- One of two side walls that hang a pump floor under an aircraft's nose plate, 86 mm from the plate's underside to the floor's top.
- Datum: middle of the wall's outer face; Y rearward, Z up, in mm. Length available: 200.
- Plate and floor each fix with M3 screws 9 inboard of the outer face, at Y = -72.5 and 42.5. Only the screw heads' sides can be reached.
- A 10 mm hose and some leads pass through to the pump's port at Y = -25.5, Z = -15.
- Each wall carries an aerial, 6.35 thread, at (-67.5, 0).
- The left wall also carries an M8 bleed valve at (-76.5, -27) and a flow meter on two M3 screws at (50.5, ±21).
- Load: 30 N per wall in a hard landing. Spray and rinsing.
- 400 a year.

With 30 N to carry, stiffness in handling matters more than strength. A channel folded from 1.5 mm 5052-H32 gives that with two bends, and the alloy takes a 1.5 mm inside radius and resists the spray.

The flanges are 16 mm wide and point inward. Their holes are for clinch nuts, since no spanner reaches the inside. They are 4.25 mm, +0.08/-0: an M3 clinch nut's shank measures up to 4.22 mm, so a 4.2 mm hole could be 0.02 mm too small to let it in. The holes' edges stay 3.9 mm from the bend and 4.9 mm from the flange's lip.

A 46 x 66 mm window with 6 mm corners lets hose and leads through with room for fingers, and leaves 10 mm of wall above and below it.

Left and right carry different things, but I make one piece. Every hole is centred in height or repeated above and below the middle, so the part turned over is the opposite wall. The cost is a few unused holes, which the laser cuts in seconds.

The model, in build123d:

```python
"""Carrier side. A channel: the web's outer face lies in x = 0, the flanges point to -x."""

from build123d import *

SIDES = (-1, 1)
CLEAR = {3: 3.4, 4: 4.5, 5: 5.5}  # ISO 273 medium
ARM_Z = 280
PLATE_T = 3
CLAMP_H = 36
DECK_Z = ARM_Z - CLAMP_H / 2
BELLY_Z = DECK_Z - PLATE_T
SHEET_T, SHEET_R, WINDOW_R, CLINCH_HOLE = 1.5, 1.5, 6, 4.25  # the clinch nuts' holes are cut to +0.08/-0
CARRIER_W, CARRIER_Y, CARRIER_H, CARRIER_FLANGE = 130, (-290, -115), 86, 16
CARRIER_MID = (sum(CARRIER_Y) / 2, BELLY_Z - CARRIER_H / 2)
CARRIER_SCREWS = [(s * 56, y) for s in SIDES for y in (-275, -160)]
CARRIER_WINDOW = (-231, 46, 66)
METER_Y = -152
METER_SCREWS = 21
AERIAL_Y, BLEED = -270, (-279, 27)
DOWN = (Align.CENTER, Align.CENTER, Align.MAX)


def level(z, down=False):
    """The horizontal plane at z, facing up or down; its X is the piece's either way, its Y only when it faces up."""
    return Plane((0, 0, z), (1, 0, 0), (0, 0, -1 if down else 1))


def holes(face, spots, d, depth, mode=Mode.SUBTRACT):
    """Round holes that go in from a plane."""
    with Locations(face), Locations(*spots):
        Cylinder(d / 2, depth, align=DOWN, mode=mode)


def folded(points, on, length):
    """A strip of sheet along its centre line, with the brake's radius in every corner."""
    with BuildSketch(on) as section:
        with BuildLine():
            FilletPolyline(*points, radius=SHEET_R + SHEET_T / 2)
        trace(line_width=SHEET_T)
    extrude(section.sketch, length / 2, both=True)


def carrier_side_holes():
    """Holes of the web as (along, up, diameter), alike above and below its middle so that one piece serves both sides."""
    y = CARRIER_MID[0]
    return [(AERIAL_Y - y, 0, 6.5), *((BLEED[0] - y, s * BLEED[1], 8.2) for s in SIDES), *((METER_Y - y, s * METER_SCREWS, CLEAR[3]) for s in SIDES)]


web, flange, y = -SHEET_T / 2, (CARRIER_H - SHEET_T) / 2, CARRIER_MID[0]
with BuildPart() as side:
    folded([(-CARRIER_FLANGE, flange), (web, flange), (web, -flange), (-CARRIER_FLANGE, -flange)], Plane.XZ, CARRIER_Y[1] - CARRIER_Y[0])
    with BuildSketch(Plane.YZ), Locations((CARRIER_WINDOW[0] - y, 0)):
        RectangleRounded(*CARRIER_WINDOW[1:], WINDOW_R)
    extrude(amount=-SHEET_T, mode=Mode.SUBTRACT)
    for along_, up, d in carrier_side_holes():
        holes(Plane.YZ, [(along_, up)], d, SHEET_T)
    holes(level(CARRIER_H / 2), [(x - CARRIER_W / 2, v - y) for x, v in CARRIER_SCREWS[2:]], CLINCH_HOLE, CARRIER_H)

result = side.part
```
